This part carries the driving magnet of a magnetic coupling on a motor's shaft. All stations run from the motor's mounting face. The shaft is 3.175 mm, knurled near its tip, and ends at 10.5. The motor's boss, 13 across, ends at 4.5; two screw heads, 5.6 across at 12.5 radius, end at 5.4. The magnet is a ring 32 × 26 × 10 with six poles inside, and must sit from 17 to 27. A fixed cup, 25 across, reaches into the magnet as far as station 11.5 and widens to fill the housing from 28 on. The housing's bore is 41. Peak torque is 0.15 N m, at 3,800 rpm. The air is dry. The motor must be replaceable, so the part has to come off again. 120 a year.

The magnet has its poles inside, so a steel wall round it closes the field and gives more torque. Free-cutting steel turns quickly, and zinc is protection enough in dry air.

The cup is 35 mm outside, 3 mm clear of the housing, with a 1.47 mm wall round the magnet. A step from 30 to 32.06 mm sets the magnet at station 17 and leaves 0.03 mm a side for glue. The cup ends flush with the magnet at 27.

A 10 mm hub starts at station 5, 0.5 clear of the motor's boss, and passes between the screw heads. Its 3.15 mm bore, 5.5 long, is pressed on the knurl. Peak torque puts 0.15 ÷ 0.0016 = 94 N on it. The 2 mm disc ends flush with the shaft's tip, 1 mm from the fixed cup. Two M3 holes in it, at 9 mm radius, take a puller.

CAD program (build123d, mm):

```python
"""Rotor cup. Steel cup on the motor's shaft; it closes the outer magnet's field.
The motor's mounting face is at z = 68, and z rises toward the shaft's tip."""

from build123d import *

EDGE = 0.4
MOTOR_SHAFT_L = 10.5
WEB_AT = 68
ROTOR_AT, ROTOR_HUB_D, ROTOR_BORE, ROTOR_D, ROTOR_DISC_T, ROTOR_RELIEF_D = 73, 10, 3.15, 35, 2, 30
PULLER_R = 9
ROTOR_FLOOR = WEB_AT + MOTOR_SHAFT_L
MAGNET_AT = 85
MAGNET_L = 10
OUTER_MAGNET = (32, 26)
GLUE_GAP = 0.06
SIDES = (-1, 1)  # a puller hole on either side of the axis


def half_section(*corners):
    """The sketch of a turned piece, from (radius, z) corners."""
    with BuildSketch(Plane.XZ) as section:
        with BuildLine():
            Polyline(*corners, close=True)
        make_face()
    return section.sketch


def rim(piece, diameter, z):
    """The circular edge of that diameter at that height."""
    return [e for e in piece.edges().filter_by(GeomType.CIRCLE) if abs(2 * e.radius - diameter) < 1e-4 and abs(e.arc_center.Z - z) < 1e-4]


PULLER_HOLES = [Pos(k * PULLER_R, 0, ROTOR_FLOOR) for k in SIDES]

seat, disc, end = (OUTER_MAGNET[0] + GLUE_GAP) / 2, ROTOR_FLOOR - ROTOR_DISC_T, MAGNET_AT + MAGNET_L
with BuildPart() as cup:
    revolve(half_section((ROTOR_BORE / 2, ROTOR_AT), (ROTOR_HUB_D / 2, ROTOR_AT), (ROTOR_HUB_D / 2, disc), (ROTOR_D / 2, disc), (ROTOR_D / 2, end), (seat, end),
                         (seat, MAGNET_AT), (ROTOR_RELIEF_D / 2, MAGNET_AT), (ROTOR_RELIEF_D / 2, ROTOR_FLOOR), (ROTOR_BORE / 2, ROTOR_FLOOR)), Axis.Z)
    chamfer(rim(cup, ROTOR_HUB_D, ROTOR_AT) + rim(cup, ROTOR_D, disc) + rim(cup, 2 * seat, end) + rim(cup, ROTOR_BORE, ROTOR_AT), EDGE)
    with Locations(*PULLER_HOLES):
        Hole(3 / 2, ROTOR_DISC_T)

result = cup.part
```
